Job: frame the lamp lens in a toy robot's chest and keep the lens in. Distances run forward from the side seam plane; the axis is 166 mm above the floor.

- Pocket in the chest: 24.4 mm across at its flat floor, which lies at 31.5 mm, and opening by 1 degree.
- Lens: 13 mm barrel, domed to 36 mm. Its flange, 15.6 mm across and 1 mm thick, lies on the pocket's floor and may carry a gate scar up to 0.6 mm high on its rim.
- Chest surface at the middle: 34.3 mm at height 150, 35.3 at 158 and 168, 33 at 177, 29 at 184. Half widths there: 39, 43, 45, 43.5, 41.
- A collar beside it stands 1.2 mm out of the chest; the two should look like one trim.
- Indoor toy, 60,000 a year.

Because the lens has a flange, the ring can trap it and the lens needs no cement of its own. A recess 1 mm deep takes the flange. It is 16.8 mm across, which leaves 0.6 mm all round for the gate scar, so the lens can go in at any angle.

The ring is blue ABS, moulded, and cemented into the pocket. At 24.2 mm it has 0.1 mm a side at the floor.

The bore is 13.2 mm, then flares forward like a dish, so that the lamp shows from the side. The front isn't flat: it is cut to a surface 1.2 mm outside the chest, level with the collar. At its outer edge the ring is therefore about 4.3 mm high at its sides but only about 2.4 mm at its top, where the chest slopes away.

So the ring fits at one angle only. Ring and pocket are both round, and a plain ring cemented 10 degrees out stands up to about 0.4 mm off the collar's level. A peg on the ring's back therefore sets the angle. It is 1.5 mm across and 1 mm high, and stands 10.2 mm below the axis, midway between recess and rim. The chest's designer is asked for a 1.7 mm hole there, right through the pocket's floor. With 0.1 mm a side at both peg and rim, the ring can still turn about 1 degree, which puts its front only about 0.05 mm off.

CAD program (build123d, mm):

```python
"""Chest ring."""

import math
from bisect import bisect
from functools import cache
from itertools import accumulate
from build123d import *

def oblong(u0, u1, v0, v1, radius=0):
    return [(u0, v0, radius), (u1, v0, radius), (u1, v1, radius), (u0, v1, radius)]


def centred(rows):
    """Rows (station, half width, ...) of a body that is symmetric."""
    return tuple((r[0], -r[1], *r[1:]) for r in rows)


DRAFT = 1.0
TRIM = 1.2
TORSO = centred((  # height, half width, front, back, fullness in front and behind
    (96.5, 9, -4, 6, 2.2, 2.4), (98, 16, -10, 11, 2.2, 2.4), (102, 22, -19, 18, 2.0, 2.6), (108, 26, -24.5, 23, 1.9, 2.8),
    (116, 29, -27.5, 26, 1.8, 3.0), (126, 31, -29, 27.5, 1.8, 3.0), (136, 32.3, -31, 28, 1.9, 3.0), (143, 34, -32.7, 28, 2.1, 3.0),
    (150, 39, -34.3, 28, 2.2, 3.0), (158, 43, -35.3, 28, 2.3, 3.0), (168, 45, -35.3, 28, 2.4, 3.0), (177, 43.5, -33, 27.5, 2.4, 3.0),
    (184, 41, -29, 26, 2.4, 3.0), (189, 38.7, -22.5, 23.5, 2.4, 3.0), (192.5, 36.5, -15, 22, 2.6, 3.2), (196, 32, -10, 21, 3, 3.5),
    (200, 25.5, -6, 20, 3, 4), (202.5, 20.5, -3, 19.5, 3, 4)))
CHEST = (0, 166)
CHEST_RING_D, CHEST_SEAT_Y = 24.2, -31.5
LENS_D = 13
LENS_FLANGE_D = 15.6
GATE_SCAR = 0.6  # the room for it round the lens's flange
KEY_PEG, KEY_PEG_D, KEY_PEG_H = (0, CHEST[1] - 10.2), 1.5, 1.0  # sets the ring's angle, in a 1.7 hole through the pocket's floor


def spot(axes, *values):
    """The point with these values on the axes named, such as "zyx"."""
    return Vector(*(values[axes.index(name)] for name in "xyz"))


def lean(depth, angle=DRAFT):
    return abs(depth) * math.tan(math.radians(angle))


def outline(axes, corners, level=0.0, grow=0.0):
    """A closed wire through corners (u, v, radius) on the first two axes, at level on the third, grown all round."""
    flat = [Vector(c[0], c[1]) for c in corners]
    hand = math.copysign(1, sum(a.cross(b).Z for a, b in zip(flat, flat[1:] + flat[:1])))
    place = lambda p: spot(axes, p.X, p.Y, level)
    turns = []
    for k, corner in enumerate(corners):
        come, go = (flat[k] - flat[k - 1]).normalized(), (flat[(k + 1) % len(flat)] - flat[k]).normalized()
        turn = math.atan2(come.cross(go).Z, come.dot(go))
        out = Vector((come + go).Y, -(come + go).X).normalized() * hand
        side = math.copysign(1, turn * hand)
        tip = flat[k] + out * (grow / math.cos(turn / 2))
        radius = max(corner[2] + grow * side, 0.2) if corner[2:] and corner[2] else 0
        back = radius * abs(math.tan(turn / 2))
        turns.append((tip - come * back, tip - out * (side * radius * (1 / math.cos(turn / 2) - 1)), tip + go * back))
    edges = []
    for (start, middle, end), following in zip(turns, turns[1:] + turns[:1]):
        if (end - start).length > 1e-6:
            edges.append(Edge.make_three_point_arc(place(start), place(middle), place(end)))
        edges.append(Edge.make_line(place(end), place(following[0])))
    return Wire(edges)


def prism(axes, corners, *levels, draft=0.0, grow=0.0):
    """The outline drawn through two or three levels. It has its size at the last level but one, and narrows from there by draft (a negative draft widens it)."""
    return Solid.make_loft([outline(axes, corners, level, grow - lean(level - levels[-2], draft)) for level in levels], ruled=True)


def turned(axes, centre, profile):
    """The profile (radius, level, corner radius) revolved about the third axis, which passes through centre."""
    face = Face(outline(axes[0] + axes[2] + axes[1], [(centre[0] + p[0], *p[1:]) for p in profile], centre[1]))
    axis = Axis(spot(axes, *centre, 0), spot(axes, 0, 0, 1))
    return Solid.revolve(face, 360, axis)


def eased(rows, count):
    """Rows at even steps, on curves that pass through the given ones and never overshoot them."""
    steps = [math.hypot(b[0] - a[0], max(abs(v - u) for u, v in zip(a[1:5], b[1:5]))) for a, b in zip(rows, rows[1:])]
    rates = [[(v - u) / h for u, v in zip(a, b)] for a, b, h in zip(rows, rows[1:], steps)]
    slopes = [rates[0], *([2 * p * q / (p + q) if p * q > 0 else 0 for p, q in zip(a, b)] for a, b in zip(rates, rates[1:])), rates[-1]]
    run, out = [0, *accumulate(steps)], []
    for i in range(count):
        s = run[-1] * i / (count - 1)
        k = min(bisect(run, s), len(steps)) - 1
        t, h = (s - run[k]) / steps[k], steps[k]
        out.append([(1 + 2 * t) * (1 - t) ** 2 * a + t * (1 - t) ** 2 * h * p + t * t * (3 - 2 * t) * b + t * t * (t - 1) * h * q
                    for a, b, p, q in zip(rows[k], rows[k + 1], slopes[k], slopes[k + 1])])
    return out


def section(axes, station, u0, u1, low, high, full_low, full_high, seam):
    """One section of a sculpted body: u0 to u1 wide on the seam, low to high across it. Fullness 2 is an ellipse and 6 nearly square; both halves lean in from the seam."""
    middle, half, edges = (u0 + u1) / 2, (u1 - u0) / 2, []
    for rise, power in ((low - seam, full_low), (high - seam, full_high)):
        slant, fine = min(lean(rise, 2 * DRAFT), 0.6 * half), []
        for k in range(401):
            c, up = math.cos(k * math.pi / 400), math.sin(k * math.pi / 400) ** (2 / power) if 0 < k < 400 else 0
            fine.append(complex(middle + (half - slant * up) * math.copysign(abs(c) ** (2 / power), c), seam + rise * up))
        run = [0, *accumulate(abs(b - a) for a, b in zip(fine, fine[1:]))]
        marks = [(bisect(run, s := run[-1] * k / 12) - 1, s) for k in range(1, 12)]
        points = [fine[0], *(fine[i] + (fine[i + 1] - fine[i]) * (s - run[i]) / (run[i + 1] - run[i]) for i, s in marks), fine[-1]]
        ways = [spot(axes, 0, -slant, way * rise).normalized() * (run[-1] / 12) for way in (1, -1)]
        edges.append(Edge.make_spline([spot(axes, station, p.real, p.imag) for p in points], ways, parameters=list(range(13)), scale=False))
    return Wire(edges)


@cache
def sculpted(axes, rows, inset=0.0, open_start=False):
    """A smooth body lofted along the first axis through rows (station, u0, u1, low, high, fullness low, fullness high, seam); the mould opens along the third axis.
    With inset it lies that far inside (a room) or, if negative, outside (a trim)."""
    rows = [(*r[:6], r[6] if r[6:] else r[5], r[7] if r[7:] else 0) for r in rows]
    fine, even = eased(rows, 1500), eased(rows, max(12, 2 * len(rows)))
    first, last = rows[0][0], rows[-1][0]
    start, end = first + (-abs(inset) / 2 if open_start else inset * (1 if inset > 0 else 0.5)), last - inset * (1 if inset > 0 else 0.5)
    sections = []
    for row in even:
        station = start + (row[0] - first) * (end - start) / (last - first)
        if inset:
            near = [(r, math.copysign(math.sqrt(inset ** 2 - (r[0] - station) ** 2), inset)) for r in fine if abs(r[0] - station) < abs(inset)]
            pick = min if inset > 0 else max
            sides = [way * pick(way * r[i] - depth for r, depth in near) for i, way in ((1, -1), (2, 1), (3, -1), (4, 1))]
            row = [station, *sides, *min(near, key=lambda n: abs(n[0][0] - station))[0][5:]]
        sections.append(section(axes, *row))
    body = Solid.make_loft(sections)
    if inset < 0 or any(r[7] for r in rows):
        return body
    return body & prism(axes, oblong(start + 0.02, end - 0.02, -99, 99), -60, 0, 60, draft=DRAFT)  # its flat ends lean too


with BuildPart() as ring:
    add(turned("xzy", CHEST, [(LENS_FLANGE_D / 2 + GATE_SCAR, CHEST_SEAT_Y), (CHEST_RING_D / 2, CHEST_SEAT_Y), (CHEST_RING_D / 2 - 0.1, -37.5), (11, -37.5),
                              (LENS_D / 2 + 0.1, -33.6), (LENS_D / 2 + 0.1, CHEST_SEAT_Y - 1), (LENS_FLANGE_D / 2 + GATE_SCAR, CHEST_SEAT_Y - 1)]))
    add(sculpted("zxy", TORSO, -TRIM), mode=Mode.INTERSECT)
    add(turned("xzy", KEY_PEG, [(0, CHEST_SEAT_Y - 0.5), (KEY_PEG_D / 2, CHEST_SEAT_Y - 0.5), (KEY_PEG_D / 2, CHEST_SEAT_Y),
                                (KEY_PEG_D / 2 - lean(KEY_PEG_H), CHEST_SEAT_Y + KEY_PEG_H), (0, CHEST_SEAT_Y + KEY_PEG_H)]))

result = ring.part
```
